We need 400,000 a year of the propeller that turns anticlockwise, seen from above, on a 14 g toy quadcopter. Four rotors share the weight, so each lifts 3.5 g in a hover and needs a good reserve for climbing.

Take the motor's front face as datum. A 0.8 mm shaft stands 5 mm above it and turns at up to 47,000 rpm. Round the shaft is a bearing nose, Ø2.2 and 0.5 mm high. The body's collar covers the rest of the face, 0.9 mm thick, with a Ø4.6 hole round the nose. The motors stand on a 36 mm square, and neighbouring discs must not meet. The body between them rises to 4.2 mm. In storage a lid closes 9.9 mm above the datum.

Parents change it by hand after crashes. They must be able to tell it from the clockwise one, even if the colours get mixed.

PP is my choice because the blades will hit furniture and should bend rather than chip. Moulding gives the twisted blade in one shot.

The diameter is 32 mm, which leaves 4 mm between discs. The blades have a pitch of 11 mm a turn, limited to 29° at the root, with 5.5 % camber and a widest chord of 5.1 mm. Most of the blade is 0.7 mm thick, the least our moulder fills in PP. The trailing edge runs down to 0.25 mm.

The 3.2 mm hub has a 0.75 ±0.03 mm bore, so it is 0.02 to 0.08 mm tight on the shaft. The bore is 4 mm deep and the shaft bottoms in it. That stops the hub 1 mm above the motor's face, clear of the nose and the collar, however hard it is pushed. The hub's top is at 9.1 mm, under the lid.

A small ring sunk into the hub's top marks this hand of propeller.

The part in CadQuery (millimetres):

```python
"""Propeller B. The motor's front face, the brief's datum, lies at z = 16.1."""

import math
import cadquery as cq

DRAFT = 1
WALL = 0.9  # thickness of the collar over the motor's face
COLLAR_TOP = 17
SHAFT_D = 0.8
SHAFT_OUT = 5
SHAFT_GRIP = 0.05
MOTOR_FACE = COLLAR_TOP - WALL
HUB_D, HUB_FOOT, HUB_TOP, BLADE_Z, GATE_D, DIMPLE_D = 3.2, 17.1, 25.2, 23, 0.8, 1.5
BLADE = ((1, 2.3, 0.9), (2.5, 2.9, 0.8), (4.5, 3.8, 0.7), (7, 4.7, 0.7), (9.5, 5.1, 0.7), (12, 4.9, 0.7), (13.8, 4.2, 0.7), (15, 3.1, 0.7), (15.7, 1.8, 0.6),
         (16, 0.6, 0.3))  # radius, chord, thickness; 0.7 is the thinnest that PP fills
BLADE_PITCH, ROOT_ANGLE, CAMBER, TRAILING_EDGE = 11, 29, 0.055, 0.25  # mm a turn, steepest angle, share of the chord, land


def lean(height, degrees=DRAFT):
    return height * math.tan(math.radians(degrees))


def turned(*profile):
    """A body of revolution about z through (radius, height)."""
    return cq.Workplane("XZ").polyline(profile).close().revolve(360, (0, 0, 0), (0, 1, 0))


def peg(d, z0, z1, draft=DRAFT):
    """A cone that is d across at z0 and narrows toward z1; a negative draft widens it."""
    return turned((0, z0), (d / 2, z0), (d / 2 - lean(abs(z1 - z0), draft), z1), (0, z1))


def blade_point(radius, chord, along, off=0):
    """(y, z) on a clockwise blade: along is the share of the chord from the leading edge, off the height over the cambered mean line."""
    angle = min(math.atan(BLADE_PITCH / (2 * math.pi * radius)), math.radians(ROOT_ANGLE))
    x, y = (along - 0.5) * chord, 4 * CAMBER * chord * along * (1 - along) + off
    return x * math.cos(angle) + y * math.sin(angle), BLADE_Z - x * math.sin(angle) + y * math.cos(angle)


def clockwise_blade():
    """A cambered blade with a round nose and a bevelled trailing edge."""
    form = ((0.02, 0.5), (0.1, 0.9), (0.3, 1), (0.6, 1), (0.8, 0.8), (1, 0))  # share of the chord, share of the thickness
    sections = []
    for radius, chord, thick in BLADE:
        rows = [(along, (share * (thick - TRAILING_EDGE) + TRAILING_EDGE * min(1, along / 0.1)) / 2) for along, share in form]
        skin = [blade_point(radius, chord, along, half) for along, half in rows[::-1]]
        skin.append(blade_point(radius, chord, 0))
        skin += [blade_point(radius, chord, along, -half) for along, half in rows]
        sections.append(cq.Workplane("YZ", origin=(radius, 0, 0)).spline(skin).close().val())
    return cq.Workplane(obj=cq.Solid.makeLoft(sections))


def propeller(tip_r):
    """The shaft bottoms in the bore, so the hub can't be pushed onto the motor."""
    hub = (
        cq.Workplane("YZ")
        .moveTo(0, HUB_FOOT)
        .lineTo(HUB_D / 2 - 0.1, HUB_FOOT)
        .lineTo(HUB_D / 2, BLADE_Z - 1.2)
        .lineTo(HUB_D / 2, HUB_TOP - tip_r)
        .tangentArcPoint((HUB_D / 2 - tip_r, HUB_TOP), relative=False)
        .lineTo(0, HUB_TOP)
        .close()
        .revolve(360, (0, 0, 0), (0, 1, 0))
    )
    bore = (
        cq.Workplane("XY", origin=(0, 0, HUB_FOOT))
        .circle((SHAFT_D - SHAFT_GRIP) / 2)
        .extrude(MOTOR_FACE + SHAFT_OUT - HUB_FOOT)
    )
    blade = clockwise_blade()
    return (
        hub.cut(bore)
        .cut(peg(SHAFT_D + 0.5, HUB_FOOT, HUB_FOOT + 0.5, 40))
        .union(blade)
        .union(blade.rotate((0, 0, 0), (0, 0, 1), 180))
    )


def make_propeller_b():
    """Turns anticlockwise; a small ring sunk round the gate tells it from the clockwise one."""
    ring = turned((GATE_D / 2, HUB_TOP), (GATE_D / 2 + 0.05, HUB_TOP - 0.25), (DIMPLE_D / 2 - 0.05, HUB_TOP - 0.25), (DIMPLE_D / 2, HUB_TOP))
    return propeller(0.8).mirror("XZ").cut(ring)


result = make_propeller_b()
```
